A robot's removable lower panel, 1.5 mm aluminium sheet, is held at each of two points by an M6 panel screw with a 24 mm washer head. The screw goes into a hexagon pillar, 10 mm across flats, whose end stands 5 mm behind the panel's back. This part belongs to the panel, fills that gap and keeps the sheet from dishing when the screw is tightened by hand, many times over the robot's life; with two panels a robot we need 1,200 a year.

Tightened over a 5 mm gap, the thin sheet would be drawn in at every screw. A plate as thick as the gap lets the clamping force pass straight from washer head to pillar.

It is laser-cut from 5 mm 5052, the same alloy as the panel. At 34 x 46 mm it backs the whole washer head and leaves room for rivets outside it. The corners have a 4 mm radius.

The middle hole is 6.6 mm, so the M6 screw finds its pillar with 0.3 mm to spare all round. Four 3 mm rivets hold the plate to the panel, so it comes off with it and cannot be lost or turn. Their 3.1 mm holes lie 10 mm to the side and 16 mm above and below the screw, 18.9 mm from its axis, so the rivet heads stay clear of the 12 mm radius of the washer head.

CAD program (OpenSCAD, mm):

```openscad
// Stud retainer.

$fn = 96;

clear_6 = 6.6;
stud_rivets = [for (u = [-10, 10], h = [-16, 16]) [u, h]];
retainer_t = 5;
eps = 0.1;

// A rectangle with corners of radius r, extruded from z0 to z1.
module block(length, width, z0, z1, r) {
    translate([0, 0, z0])
        linear_extrude(z1 - z0)
            offset(r)
                square([length - 2 * r, width - 2 * r], center = true);
}

module holes(d, points = [[0, 0]]) {
    for (p = points)
        translate([p[0], p[1], -retainer_t - eps])
            cylinder(d = d, h = retainer_t + 2 * eps);
}

difference() {
    block(34, 46, -retainer_t, 0, 4);
    holes(clear_6);
    holes(3.1, stud_rivets);
}
```
